A sliding head in a steel sleeve needs an end stop. The sleeve is mild steel tube, 25 mm outside with a 1.5 mm wall, part of a welded frame that is painted afterwards. An M6 × 10 button-head screw, square to the sleeve's axis, reaches through a 6.5 mm hole in the wall into a groove of the head. Its tip must stand 2.3 to 2.7 mm inside the bore: less and it may ride out, more and it scrapes the groove's floor.

Design the piece that holds this screw. If the head's own catch isn't home, the screw's tip takes 500 N along the sleeve. The screw must come out for service. 600 a year.

The sleeve's wall alone would give an M6 thread one and a half turns, so the screw gets a boss of its own: mild steel like the sleeve, turned from 12 mm bar and welded on.

Its height follows from the screw. Ten millimetres less 1.5 mm of wall and 2.5 mm of reach leaves 6 mm, which is also six full turns of thread. That holds for a screw of exact length, but a standard one may be 0.29 mm longer or shorter, which alone spreads the reach from 2.21 to 2.79 mm. So each screw is tried in its painted boss before the head goes in: if its tip stands more than 2.7 mm inside the bore it is ground back, and if less than 2.3 mm it is swapped. The underside is coped to the sleeve's 12.5 mm radius, so the boss sits close all round and can't rock while it is welded. At 12 mm diameter it leaves 3 mm of metal round the thread.

The thread is tapped after welding, since heat would distort a finished one. While the frame is painted, a flanged plug keeps the thread and the screw's seat bare. The top edge has a 0.4 mm chamfer.

The part in build123d (millimetres):

```python
"""Sleeve boss."""

from build123d import *

BASE_D = 25
BOSS_D = 12
BOSS_H = 6
BOSS_THREAD = 6
EDGE_BREAK = 0.4


def facing(point, way, x=None):
    """A place whose z points that way."""
    return Location(Plane(origin=point, z_dir=way, x_dir=x))


HIPWARD = (1, 0, 0)
HIGH = (Align.CENTER, Align.CENTER, Align.MAX)
diameter = BOSS_D
thread = BOSS_THREAD
tube = BASE_D

with BuildPart() as boss:
    with Locations((0, 0, BOSS_H)):
        Cylinder(diameter / 2, BOSS_H + tube / 2, align=HIGH)
    chamfer(boss.edges().sort_by(Axis.Z)[-1], EDGE_BREAK)
    with Locations(facing((0, 0, -tube / 2), HIPWARD)):
        Cylinder(tube / 2, 2 * diameter, mode=Mode.SUBTRACT)
    Hole(thread / 2)

result = boss.part
```
